Design the tray that carries three battery packs in a drone's belly. We build 80 a year.

Datum: midway between the four posts that hold it, on the face where the packs stand; y points forward.
- Posts: M14 threads at x ±150, y ±150.
- Bearers: two channels, 40 mm wide, cross underneath at y ±150.
- Packs: 88 x 480 mm, 15 kg each, at x -96, 0 and 96, from y -262 to 218. They slide in and out at the rear.
- Ahead of each pack: a sponge pad 22 mm high, backed at y 221.
- Guides: two 4 mm strips at x ±48, each with 20 mm tabs at y -210, -64 and 64.
- A pack stop needs M5 threads at x ±48, y -287.

A hard landing presses the packs down with 7.2 g, 3.2 kN in all. Cooling air comes from below. The belly leaves 180 mm to each side, 250 mm ahead and 325 mm behind.

A folded sheet gives floor and walls in one piece without tooling. I take 2 mm 5052-H32, which bends to a 3 mm inside radius without cracking, laser-cut and anodised.

Three lips stand up, 28 mm above the floor; the rear stays open for the packs. The front lip backs the pads at y 221, and the side lips stiffen the floor lengthwise. The lips stop short of each other, so the corners need no joint.

The floor has twelve windows, 70 mm wide, which save weight and bare the packs' undersides to the air. They leave each pack a 9 mm ledge along both sides. At y ±150 the floor stays whole over 48 mm, so the packs' 3.2 kN goes down into the 40 mm bearers. A slot 16 mm wide beside each outer pack lets air up its flank.

Slots for the guides' tabs have 0.25 mm of play. The stop's threads are pressed-in nuts, since 2 mm of sheet is too thin to tap for M5.

The part in CadQuery (millimetres):

```python
"""Battery tray. Its origin is on the floor's underside, 2 mm below the face where the packs stand."""

import cadquery as cq

CLINCH = {3: (4.2, 6.3, 1.5), 4: (5.4, 7.9, 2), 5: (6.4, 8.7, 2)}  # self-clinching nuts: hole, body and its height
SIDES = (1, -1)


def corners(x, y):
    return [(a * x, b * y) for b in SIDES for a in SIDES]


TAB_PLAY = 0.25
PAYLOAD_HALF = 150                # the four posts stand on a 300 mm square
PACK = (88, 480, 205)
PACK_STEP = 96
PACK_Y = -22
PACK_X = [k * PACK_STEP for k in (-1, 0, 1)]
TRAY, TRAY_HALF, TRAY_REAR, TRAY_LIP, BEND_R = 2, 168, -302, 30, 3
TRAY_WINDOW_W, TRAY_WINDOWS, TRAY_SIDE_WINDOW = 70, [(-252, -174), (-126, -5), (5, 126), (174, 204)], (148, 16, 250)  # the last: its x, width and length
PAD = (4, 22)
PAD_SQUEEZE = 1
TRAY_FRONT, PACK_REAR = PACK_Y + PACK[1] / 2 + PAD[0] - PAD_SQUEEZE, PACK_Y - PACK[1] / 2
GUIDE = 4
GUIDE_TAB = 20
GUIDE_TABS = (-210, -64, 64)
STOP_SCREWS = [(s * PACK_STEP / 2, PACK_REAR - 25) for s in SIDES]
POST_THREAD = 14

TRAY_FLAT_HALF, TRAY_SIDE_END, TRAY_LIP_HALF = TRAY_HALF - TRAY - BEND_R, TRAY_FRONT - 14, 140


def bent_section(workplane, flat_end):
    """The section of a lip that is bent up from the floor where its flat ends."""
    outer = BEND_R + TRAY
    return (
        workplane.moveTo(flat_end - 1, 0)
        .lineTo(flat_end, 0)
        .tangentArcPoint((flat_end + outer, outer), relative=False)
        .lineTo(flat_end + outer, TRAY_LIP)
        .lineTo(flat_end + BEND_R, TRAY_LIP)
        .lineTo(flat_end + BEND_R, outer)
        .tangentArcPoint((flat_end, TRAY), relative=False)
        .lineTo(flat_end - 1, TRAY)
        .close()
    )


def tray_floor():
    floor = cq.Workplane("XY", origin=(0, TRAY_REAR, 0)).box(
        2 * TRAY_FLAT_HALF, TRAY_FRONT - BEND_R - TRAY_REAR, TRAY, centered=(True, False, False)
    )
    for start, end in TRAY_WINDOWS:
        windows = (
            cq.Workplane("XY")
            .pushPoints([(x, (start + end) / 2) for x in PACK_X])
            .rect(TRAY_WINDOW_W, end - start)
            .extrude(TRAY)
            .edges("|Z")
            .fillet(12)
        )
        floor = floor.cut(windows)
    side_x, side_width, side_length = TRAY_SIDE_WINDOW
    openings = (
        cq.Workplane("XY")
        .pushPoints([(s * side_x, 0) for s in SIDES])
        .slot2D(side_length, side_width, 90)
        .pushPoints([(s * PACK_STEP / 2, y) for s in SIDES for y in GUIDE_TABS])
        .rect(GUIDE + TAB_PLAY, GUIDE_TAB + TAB_PLAY)
        .pushPoints(corners(PAYLOAD_HALF, PAYLOAD_HALF))
        .circle(POST_THREAD / 2 + 0.25)
        .pushPoints(STOP_SCREWS)
        .circle(CLINCH[5][0] / 2)
        .extrude(TRAY)
    )
    return floor.cut(openings)


side = bent_section(cq.Workplane("XZ", origin=(0, TRAY_SIDE_END, 0)), TRAY_FLAT_HALF).extrude(TRAY_SIDE_END - TRAY_REAR)
front = bent_section(cq.Workplane("YZ"), TRAY_FRONT - BEND_R).extrude(TRAY_LIP_HALF, both=True)
tray = tray_floor().union(side).union(side.mirror("YZ")).union(front)

result = tray
```
